Design the link between the shoulder and elbow of a palletizing arm, one per arm, 120 a year.

It goes into a socket at each end. The sockets are Ø109.1 and 34 mm deep, and their floors stand 463 mm apart; behind the floors both open into a Ø102 bore. Take z from the first floor. Four M4 countersunk screws come in radially through each socket's wall: at z = 26 at 45, 135, 215 and 325°, and at z = 437 at 35, 145, 225 and 315°. The gap is filled with adhesive.

Two hose clips for 110 mm hold a conduit on the outside. Three leads, the thickest 4.2 mm, run through the middle.

When the shoulder's brake falls at full stretch, the link sees up to 1,930 N·m of bending. Its weight counts against the payload.

Bending decides the section, and a thin round tube carries it with the least weight. Drawn 6061-T6 tube of Ø110 with 4 mm walls suits the clips and leaves a Ø102 bore, flush with the bores behind the sockets.

It is sawn to 462.4 mm, which leaves 0.3 mm at each floor, so the tube never holds the sockets apart. Drawn tube isn't round enough for a bonded joint, so both ends are turned to Ø109 over 34 mm. That leaves 0.05 mm of adhesive all round.

The turned ends are the weakest section. With the four screw holes taken off, their modulus is about 28,000 mm³, and 1,930 N·m gives some 69 MPa, well under the alloy's yield of about 240.

The M4 threads are tapped through the remaining 3.5 mm of wall, in a jig. Their uneven spacing lets each end go in only one way round. The outside is painted between the turned ends. These are masked and stay bare, as paint would fill the 0.05 mm gap and keep the adhesive off the metal.

The part in build123d (millimetres):

```python
"""Upper arm tube."""

from dataclasses import dataclass
from math import cos, radians, sin, tan
from types import SimpleNamespace as Sizes
from build123d import *

COARSE = {2.5: 0.45, 3: 0.5, 4: 0.7, 5: 0.8, 6: 1, 8: 1.25, 10: 1.5, 12: 1.75, 16: 2}
TAP_DRILL = {2.5: 2.05, 3: 2.5, 4: 3.3, 5: 4.2, 6: 5, 8: 6.8, 10: 8.5, 12: 10.2, 16: 14}
DRILL_POINT = 118
LEAD = 0.5  # lead-in chamfer
REAM_SHORT = 0.5  # a reamer stops short of a blind hole's floor
UP = (0, 0, 1)


def polar(radius, angle, z=0):
    return (radius * cos(radians(angle)), radius * sin(radians(angle)), z)


def facing(point, way, across=None):
    """A place whose z axis points along way."""
    return Location(Plane(origin=point, x_dir=across, z_dir=way))


def radial(diameter, angles, z):
    return [facing(polar(diameter / 2, a, z), polar(1, a), UP) for a in angles]


@dataclass
class Holes:
    """A pattern of like holes. The z axis of each place points out of the material."""
    label: str
    places: list
    d: float
    depth: float
    blind: bool = False
    thread: float = 0  # length of thread, of which d is the major diameter
    fine: float = 0  # pitch, if not coarse
    counterbore: tuple = None
    countersink: float = 0
    reamed: bool = False

    @property
    def pitch(self):
        return self.fine or COARSE[self.d]

    @property
    def core(self):
        if self.reamed:
            return round(self.d) - (0.2 if self.d < 13 else 0.5)
        return (self.d - self.fine if self.fine else TAP_DRILL[self.d]) if self.thread else self.d

    @property
    def seats(self):
        return [p * Pos(0, 0, -self.counterbore[1] if self.counterbore else 0) for p in self.places]


def tapped(label, places, d, length, blind=False, fine=0):
    return Holes(label, places, d, length + (round(3 * COARSE[d]) if blind else 0), blind, length, fine)


def hole_section(h):
    mouth = [(h.d, 0.3)]
    if h.counterbore:
        mouth = [(h.counterbore[0], 0.3), (h.counterbore[0], -h.counterbore[1]), (h.d, -h.counterbore[1])]
    if h.countersink:
        mouth = [(h.countersink + 0.6, 0.3), (h.d, (h.d - h.countersink) / 2)]
    if not h.blind:
        return [(0, 0.3), *mouth, (h.d, -h.depth), (0, -h.depth)]
    sized = h.depth - REAM_SHORT if h.reamed else h.thread
    step = [(h.d, -sized), (h.core, -sized)] if sized else []
    return [(0, 0.3), *mouth, *step, (h.core, -h.depth), (0, -h.depth - h.core / 2 / tan(radians(DRILL_POINT / 2)))]


def drill(*patterns):
    """Cuts hole patterns into the part that is being built."""
    for h in patterns:
        hole = revolve(half_section(hole_section(h)), Axis.Z, mode=Mode.PRIVATE)
        with Locations(*[p * Rot(0, 0, 37) for p in h.places]):
            add(hole, mode=Mode.SUBTRACT)


def chamfered(corners):
    """The points of a half section whose corners are (diameter, z) or (diameter, z, chamfer), as (radius, z)."""
    points, out = [Vector(c[0] / 2, c[1]) for c in corners], []
    for k, (corner, p) in enumerate(zip(corners, points)):
        beside = (points[k - 1], points[(k + 1) % len(points)])
        out += [p + (q - p).normalized() * corner[2] for q in beside] if len(corner) > 2 else [p]
    return [(p.X, p.Y) for p in out]


def half_section(corners):
    with BuildSketch(Plane.XZ, mode=Mode.PRIVATE) as sketch:
        with BuildLine():
            Polyline(*chamfered(corners), close=True)
        make_face()
    return sketch.sketch


def turned(corners, *holes):
    with BuildPart() as piece:
        revolve(half_section(corners), Axis.Z)
        drill(*holes)
    return piece.part


WORLD = Location()
UPPER_ARM = 795
LARGE_PLUG = Sizes(name="Large", body=(20, 30), heights=(10, 12), ears=(10, 50, 2), pitch=42, screw=(3, 8), way=24, amps=60)
SMALL_PLUG = Sizes(name="Small", body=(15, 16), heights=(7, 8), ears=(6, 28, 2), pitch=23, screw=(2.5, 6), way=16, amps=20)
LONG_PORT, SHORT_PORT = dict(length=18, groove=4.5, face=9.5, lip=12.5, reach=5), dict(length=15, groove=3.5, face=7.5, lip=10, reach=4)
ELBOW_LIPS = dict(tip=102, neck=94, pilot=72, bore=66, floor=(8, 14), dowel=(6, 16), screw=(6, 25), screw_at=(57, 11), plug=LARGE_PLUG, **LONG_PORT)
SHOULDER_PORT = Sizes(name="Shoulder", d=164, tip=124, neck=116, pilot=90, bore=84, floor=(12, 16), dowel=(8, 20), screw=(8, 30), screw_at=(70.5, 14), plug=LARGE_PLUG, **LONG_PORT)
UPPER_ARM_PORT = Sizes(name="Upper arm", d=132, **ELBOW_LIPS)
ELBOW_PORT = Sizes(name="Elbow", d=164, **ELBOW_LIPS)
HAND_PORT = Sizes(name="Hand", d=80, tip=54, neck=48, pilot=36, bore=30, floor=(5, 8), dowel=(3, 10), screw=(4, 16), screw_at=(32, 7), plug=SMALL_PLUG, **SHORT_PORT)
BOARD_T = 1.6
LARGE = Sizes(
    name="Large", d=190, wall=5, nose=4, length=222, seam=162, cap_wall=3, cap_round=16, cap_step=1.5, cover=146,
    port=ELBOW_PORT, neck=24,
    gear_size=40, ratio=101, gear_d=170, gear_z=(13, 59), race=142, roller=3, spline=104, brim=5, o_ring=(132, 2), cam_z=(14, 34, 57), cam_hub=60, cam_screw=(5, 8),
    gear_pcd=158, gear_screw=(6, 70), gear_count=12, head_room=170, tack_screw=(4, 55), gear_pilot=(148, 143, 2.5), dowel=(6, 16),
    out_z=8, out_pcd=122, out_screw=(6, 16), out_bore=(11, 6.5), out_count=16, out_pin=(6, 16), out_pilot=(106, 98, 3), rim=164, land=6, zero=0,
    shelf=(69, 85), throat=141, window=(70, 90, 135), harness_z=108, carrier=138, carrier_z=133, shift=0,
    bearing=("6909", 45, 53, 68, 12), seal=(62, 7), lip=60, journal_lead=4, preload=200, spring_bore=60.5, spring_free=2.5, flat=1.5, rotor_bore=35, rotor_seat=52, rotor_collar=56,
    stator=(120, 88), winding=(114, 92), stator_z=(81, 87, 121, 127), air_gap=0.7, rating="2 kW at 3000 rpm, 6.4 N m rated, 9.6 peak, 0.16 N m/A",
    shield_z=(129, 147), shield_screw=(4, 25), post=4, post_pcd=129, posts=(32, 15, 15), lead_hole=(54, 10),
    brake=(96, 22), brake_torque=12, brake_pcd=84, brake_screw=(4, 30), encoder=(60, 8), ring_screw=(3, 8), head=(14, 24), head_turn=-90, plate=4, plate_dowel=(6, 50), plate_dowel_pcd=108,
    shaft=(32, 30, 28, 24), bush=34, board=150, board_flat=70, grip=10, saddle=(8, 6), grip_screw=7.5, wire=(4.2, 4.2, 3.4), phase_wire=4.2, terminal_hole=4.3,
    gear_grams=(2200, 2100, 800), grams=dict(stator=1400, magnets=650, brake=750, hub=80, disc=70, ring=40, head=8))
SMALL = Sizes(
    name="Small", d=110, wall=4.5, nose=4, length=150, seam=97, cap_wall=2.5, cap_round=8, cap_step=0, cover=84,
    port=HAND_PORT, neck=20,
    gear_size=20, ratio=101, gear_d=90, gear_z=(9, 35), race=74, roller=1.5, spline=52, brim=3.5, o_ring=(66, 1.5), cam_z=(10.5, 20, 33), cam_hub=32, cam_screw=(3, 5),
    gear_pcd=84, gear_screw=(3, 40), gear_count=12, head_room=90, tack_screw=(3, 30), gear_pilot=(78, 74, 2), dowel=(3, 10),
    out_z=6, out_pcd=62, out_screw=(3, 12), out_bore=(6.5, 3.5), out_count=16, out_pin=(4, 10), out_pilot=(54, 48, 2.5), rim=80, land=5.5, zero=180,
    shelf=(41, 51), throat=77, window=(32, 55, 77), harness_z=63, carrier=74, carrier_z=80, shift=0,
    bearing=("6805", 25, 28.8, 37, 7), seal=(32, 4), lip=33, journal_lead=2, preload=150, spring_bore=30, spring_free=2.2, flat=0.8, rotor_bore=20, rotor_seat=28, rotor_collar=31,
    stator=(60, 38), winding=(57, 41), stator_z=(50, 55, 71, 76), air_gap=0.5, rating="250 W at 3400 rpm, 0.7 N m rated, 2 peak, 0.12 N m/A",
    shield_z=(77, 90), shield_screw=(3, 16), post=3, post_pcd=67, posts=(25, 12, 12), lead_hole=(25, 6),
    brake=(56, 16), brake_torque=1.5, brake_pcd=47, brake_screw=(3, 16), encoder=(36, 7), ring_screw=(3, 5), head=(10, 18), head_turn=180, plate=3, plate_dowel=(4, 35), plate_dowel_pcd=65,
    shaft=(18, 17, 16, 12), bush=19, board=92, board_flat=39, grip=6, saddle=(6, 4.8), grip_screw=6, wire=(2.4, 2.4, 3.4), phase_wire=2, terminal_hole=3.2,
    gear_grams=(330, 350, 130), grams=dict(stator=260, magnets=60, brake=190, hub=25, disc=10, ring=15, head=5))
HEAVY = Sizes(**vars(LARGE) | dict(
    name="Heavy", d=204, nose=3, length=230, seam=170, port=SHOULDER_PORT,
    gear_size=45, ratio=161, gear_d=190, race=158, spline=117, o_ring=(150, 2), gear_pcd=180, gear_screw=(6, 75), gear_count=18, head_room=191, tack_screw=(4, 60), gear_pilot=(168, 161, 2.5),
    out_pcd=140, out_screw=(8, 16), out_bore=(13.5, 8.5), out_count=12, out_pilot=(120, 112, 3), rim=184, zero=180, throat=162, window=(70, 96, 132), shift=6, gear_grams=(2800, 2700, 1000)))
HEAVY.gear_z, HEAVY.carrier_z, HEAVY.harness_z = (LARGE.gear_z[0], LARGE.gear_z[1] + HEAVY.shift), LARGE.carrier_z + HEAVY.shift, LARGE.harness_z + HEAVY.shift
HEAVY.motor, LARGE.motor, SMALL.motor = LARGE, LARGE, SMALL
LIP_WIDTH = 2
WAVE_WASHER = 1
HEAD_GAP = 0.5
for size in (HEAVY, LARGE, SMALL):
    size.journal, size.bearing_d, size.bearing_w = size.bearing[1], size.bearing[3], size.bearing[4]
    size.hub = size.journal - 1  # the rotor shaft's ends, which carry the flats and the seal's track, and pass through the bearings without touching
    size.floor = size.port.length - size.neck  # of the output flange
    size.front_bearing = size.gear_z[1] + size.seal[1] + LIP_WIDTH
    size.rear_bearing = size.shield_z[1] - 3 - WAVE_WASHER - size.bearing_w
    size.plate_z = size.shield_z[1] + size.posts[0]
    size.board_z = size.plate_z + size.plate + size.posts[1]
    size.cap_seat = size.board_z + BOARD_T + size.posts[2]
    size.rotor_end = size.plate_z - 1.5
    size.motor_ring_z = size.rotor_end - size.encoder[1]
    size.out_ring_z = size.plate_z + size.plate + 2
    size.head_r = size.encoder[0] / 2 + HEAD_GAP + size.head[0] / 2
SHOULDER = Sizes(joint=HEAVY, port=SHOULDER_PORT, z=90, reach=110, blend=3)
ELBOW = Sizes(joint=LARGE, port=UPPER_ARM_PORT, z=82, reach=148, blend=10)
LARGE.sockets = dict(bus_port=(56, -14), bus_shaft=(0, 48), brake=(-58, 24), motor_encoder=(0, 66), output_encoder=(59, 32))
SMALL.sockets = dict(bus_port=(34, -13), bus_shaft=(0, 26), tool=(-16, 32), brake=(-38, 12), motor_encoder=(0, 39), output_encoder=(-24, -32))
LARGE.terminals = dict(plus=(52, 18), minus=(52, 3), wrist=(29, 38), U=(-19, -58), V=(0, -58), W=(19, -58))
SMALL.terminals = dict(plus=(32, 12), minus=(32, 1), U=(-11, -37), V=(0, -37), W=(11, -37))
TUBE_WALL = 4
TUBE_SKIM = 1
SOCKET = 34
TUBE_END_GAP = 0.3
TUBE_SCREW = (4, 10)
TUBE_SCREW_BACK = 8
TUBE_SCREWS = (45, 135, 215, 325)
SHOULDER_COLLAR = Sizes(port=SHOULDER_PORT, tube=110, shape=[(164, 22), (120, 52), (120, 68)])
UPPER_ARM_COLLAR = Sizes(port=UPPER_ARM_PORT, tube=110, shape=[(132, 34), (120, 56), (120, 74)])


def collar_length(c):
    return c.shape[-1][1]


def link_tube(span, first, last, flip):
    """z = 0 at the tube's first end. flip turns the first collar's frame into the last one's."""
    start, seat = collar_length(first) - SOCKET + TUBE_END_GAP, first.tube - TUBE_SKIM
    length, far = span - start - (collar_length(last) - SOCKET + TUBE_END_GAP), Pos(0, 0, span) * flip
    places = [Pos(0, 0, -start) * at * p for c, at in ((first, WORLD), (last, far)) for p in radial(seat, TUBE_SCREWS, collar_length(c) - TUBE_SCREW_BACK)]
    return Sizes(d=first.tube, span=span, start=start, length=length, first=first, last=last, far=far, holes=[tapped("COLLAR SCREWS", places, TUBE_SCREW[0], TUBE_WALL)])


UPPER_ARM_TUBE = link_tube(UPPER_ARM - SHOULDER.reach - ELBOW.reach, SHOULDER_COLLAR, UPPER_ARM_COLLAR, Rot(180, 0, 0))


def tube_section(t):
    bore, seat = t.d - 2 * TUBE_WALL, t.d - TUBE_SKIM
    return [(bore, 0), (seat, 0, LEAD), (seat, SOCKET), (t.d, SOCKET), (t.d, t.length - SOCKET), (seat, t.length - SOCKET), (seat, t.length, LEAD), (bore, t.length)]


result = turned(tube_section(UPPER_ARM_TUBE), *UPPER_ARM_TUBE.holes)
```
